- Needed: 100,000 a year, for a small indoor drone.
- Job: spread the light of lamps inside the body and close the windows above them.
- Seat: a groove round the top shell, floor radius 14.05 mm about the body's axis, 8.2 mm wide, in a skin of 15 mm radius.
- On both sides the groove's floor ends at 5.4 mm above the axis, 12.97 mm from the middle plane. Its lower edge is free underneath.
- After this part is fitted, rails come up beside it. Near their tops, 5.4 mm above the axis, their inner faces are 13.95 mm from the middle plane.
- It must go on by hand and not come off in a crash.

The band is an arch that snaps over the shell. I mould it in SAN, which is clear enough to light up and can be frosted. It is 8 mm wide and 0.9 mm thick at its middle, so it lies flush in the groove with 0.1 mm at each side.

At each end a barb 6 mm wide hooks 0.4 mm under the edge of the groove's floor. To go on, each end spreads by that 0.4 mm. The ends stop 13.85 mm from the middle plane, so once the rails are in place only 0.1 mm is left to spread, and the barbs cannot release.

The mould opens along the body's axis. Seen that way the barbs are plain outline and need no slide. Both faces taper by 0.6° from the middle of the width to let the arch go.

CAD program (CadQuery, mm):

```python
"""Light band. A frosted arch over the body lamps. Its barbs hook under the canopy, and the rails keep them there."""

import math
import cadquery as cq

BODY_R = 15
WALL = 0.9
PLAY = 0.1  # between mouldings
RAIL_IN = 13.9
RAIL_H = 5.4
RIB = 0.8
BAND_X, BAND_W = -1, 8
BAND_BARB = 0.4
FAR = 100


def lean(height, angle):
    return height * math.tan(math.radians(angle))


bed_y = math.sqrt((BODY_R - WALL - PLAY / 2) ** 2 - RAIL_H**2)
barb_top, end_y = RAIL_H - PLAY / 2, RAIL_IN - PLAY / 2
crown = lean(BAND_W / 2, 0.6)

band = (
    cq.Workplane("XY", origin=(BAND_X, BODY_R, 0))
    .polyline([
        (-BAND_W / 2, -crown),
        (-BAND_W / 2, crown - WALL),
        (0, -WALL),
        (BAND_W / 2, crown - WALL),
        (BAND_W / 2, -crown),
        (0, 0),
    ])
    .close()
    .revolve(360, (0, -BODY_R, 0), (1, -BODY_R, 0))
)
band = band.intersect(
    cq.Workplane("XY", origin=(0, 0, barb_top - RIB))
    .box(2 * FAR, 2 * end_y, FAR, centered=(True, True, False))
)

# barbs
barb = (
    cq.Workplane("YZ", origin=(BAND_X, 0, 0))
    .polyline([
        (bed_y - BAND_BARB, barb_top),
        (bed_y - BAND_BARB, barb_top - 0.2),
        (bed_y + 0.2, barb_top - RIB),
        (end_y - 0.2, barb_top - RIB),
        (end_y - 0.2, barb_top),
    ])
    .close()
    .extrude(BAND_W / 2 - 1, both=True)
)
band = band.union(barb).union(barb.mirror("XZ"))

result = band
```
